Background: each jaw of a beam clamp is two parallel 6 mm steel plates with a hook-shaped throat. On their own, the plates' thin edges would dig into the beam's flange. This part lines the throat between them.

Requirements:
- Fill the 62 mm gap between the plates and become one with both.
- Lie flush with the plates' throat edge. From the jaw's pivot, that edge follows the line through (117.1, −26.6), (145, −1.5), (167.3, −10.5) and (150.5, −33.5) mm. Its corners are rounded 14 mm at the second point and 8 mm at the third. The plates' straight inner edge lies at y = −23 mm, so the liner's heel, which ends at the first point, stands 3.6 mm out past it.
- Bear on the flange right out to the hook's tip, at the last point.
- Share a jaw load of 9.8 kN, or 12.3 kN at proof.
- Clear a 40 mm round nut centred at (110, 11.5), behind the throat.
- Survive outdoor use.
- 3,000 a year.

One bent strip follows the heel, floor and seat of the throat, so no joint lies against the flange. It is 5 mm S355 of a cold-forming grade, laser cut and bent on a brake. The tighter bend has an inside radius of 8 mm, which is 1.6 thicknesses.

The strip is 61.7 mm wide. It drops into the 62 mm gap with 0.15 mm at each edge, and the welds to the plates close that. With the plates' own edges, the bearing line across the jaw grows from 12 mm to about 74 mm.

The thickness lies wholly behind the throat's face, so the flange loses no room. Behind the heel, 8 mm remains to the nut. The seat leg is 28.5 mm long and ends at the hook's tip, because narrow flanges bear there.

The model, in FreeCAD:

```python
"""Wide liner."""

import math

import FreeCAD as App
import Part
from FreeCAD import Vector

PLATE_T = 6  # hot-rolled strip to EN 10051, within 0.3
THROAT_AT = Vector(145, -1.5, 0)
HEEL_ANGLE, HEEL_L, HEEL_R = 222, 37.5, 14
FLOOR_ANGLE, FLOOR_L = -22, 24
SEAT_ANGLE, SEAT_L = 234, 28.5  # the liner runs out onto the hooks' tips, and bears with them across the jaw
SEAT_R = 8  # the tightest bend that the liner's strip takes
LINER_T = 5  # cold-forming strip S355MC, welded between the two plates of a jaw
LINER_PLAY = 0.15  # at each edge, closed by the weld
DEPTH = 74
OUTER_GAP = DEPTH - 2 * PLATE_T


def polar(length, angle):
    a = math.radians(angle)
    return Vector(length * math.cos(a), length * math.sin(a), 0)


def mitre(before, after):
    """From a bend's inner corner to its outer one, between legs that run at these angles."""
    half_turn = math.radians((before - after) / 2)
    return polar(LINER_T / math.cos(half_turn), (before + after) / 2 + 90)


gap = OUTER_GAP
width = gap - 2 * LINER_PLAY

# Heel, floor and seat
corner = THROAT_AT + polar(FLOOR_L, FLOOR_ANGLE)
heel = THROAT_AT + polar(HEEL_L, HEEL_ANGLE)
tip = corner + polar(SEAT_L, SEAT_ANGLE)

# The strip's outer side
outer_heel = heel + polar(LINER_T, HEEL_ANGLE - 90)
outer_throat = THROAT_AT + mitre(HEEL_ANGLE - 180, FLOOR_ANGLE)
outer_corner = corner + mitre(FLOOR_ANGLE, SEAT_ANGLE - 360)
outer_tip = tip + polar(LINER_T, SEAT_ANGLE + 90)

profile = Part.makePolygon(
    [heel, THROAT_AT, corner, tip, outer_tip, outer_corner, outer_throat, outer_heel, heel]
)
profile.translate(Vector(0, 0, -width / 2))
liner = Part.Face(profile).extrude(Vector(0, 0, width))

for point, radius in (
    (THROAT_AT, HEEL_R),
    (corner, SEAT_R),
    (outer_throat, HEEL_R + LINER_T),
    (outer_corner, SEAT_R + LINER_T),
):
    edge = min(liner.Edges, key=lambda e: e.CenterOfMass.distanceToPoint(point))
    liner = liner.makeFillet(radius, [edge])

result = liner
Part.show(result)
```
